Thumb piece for the spring latch of a mains power module.
- It sits on the latch's steel tang: 9 wide (upright), 9 long, 0.8 thick, with a 3.5 mm hole halfway along. Behind the tang the strip is 12 wide.
- The tang starts 70 mm from the module's left side, 12.8 mm ahead of the front panel and 8.5 mm above the module's underside. It points forward, leaning 10° to the right.
- The thumb pushes it left with about 10 N, 20 N at worst.
- A second module sits alongside, so nothing may pass 80 mm from the left side; nor may it stand more than 40 mm ahead of the panel or hang below the module.
- It must be found at a glance, and must not feed a fire beside the mains inlet.
- 100,000 a year.

Moulding the grip straight over the tang saves a fastener and an assembly step. The plastic flows through the 3.5 mm hole, and that plug keeps the grip from being pulled off. The material is PC-ABS of a V0 grade, in red.

It is 15.5 mm high and about 20 mm long, which brings its front to 32.5 mm ahead of the panel. The right-hand side is hollow near the root and swells toward the tip, so the thumb settles in and doesn't slide off the front. At its widest it reaches 78.9 mm from the module's left side, inside the limit.

A solid tip would be over 7 mm thick and would sink as it cooled. Two slots cored from below thin it out and leave a 2 mm roof, so the top looks closed. The sides draw 0.6° each way from mid-height.

The model, in CadQuery:

```python
"""Latch grip. Moulded over the leaf's tang.

The origin is where the tang starts, in the middle of its width and thickness.
z points up and -y along the tang, so the 10° lean isn't drawn.
"""

import cadquery as cq

LEAF_T = 0.8
TANG_L, TANG_W = 9, 9
GRIP_L, GRIP_H = 19.5, 15.5
DRAFT = 0.6

# the leaf's tang runs along -y from the rear end of the grip
tang = (
    cq.Workplane("YZ", origin=(-LEAF_T / 2, 0, 0))
    .moveTo((1 - TANG_L) / 2, 0)
    .rect(TANG_L + 1, TANG_W)
    .moveTo(-TANG_L / 2, 0)
    .circle(1.75)  # keys the grip
    .extrude(LEAF_T)
)

# cored from below
core_section = (
    cq.Sketch()
    .push([(2.5, -15.6)])
    .slot(4.6 - 3.6, 3.6, angle=90)
    .reset()
    .push([(1.5, -13)])
    .slot(5 - 2.4, 2.4, angle=105)
    .reset()
    .clean()
)
core = (
    cq.Workplane("XY", origin=(0, 0, -GRIP_H / 2))
    .placeSketch(core_section)
    .extrude(GRIP_H - 2, taper=1)
)

grip = (
    cq.Workplane("XY")
    .moveTo(3, -6)
    .lineTo(2.5, 0)
    .lineTo(-2.7, 0)
    .lineTo(-0.9, -GRIP_L)
    .threePointArc((5, -18.8), (6, -14))
    .threePointArc((4, -10.5), (3, -6))
    .close()
    .extrude(GRIP_H / 2, both=True, taper=DRAFT)
    .cut(core)
    .cut(tang)
)

result = grip
```
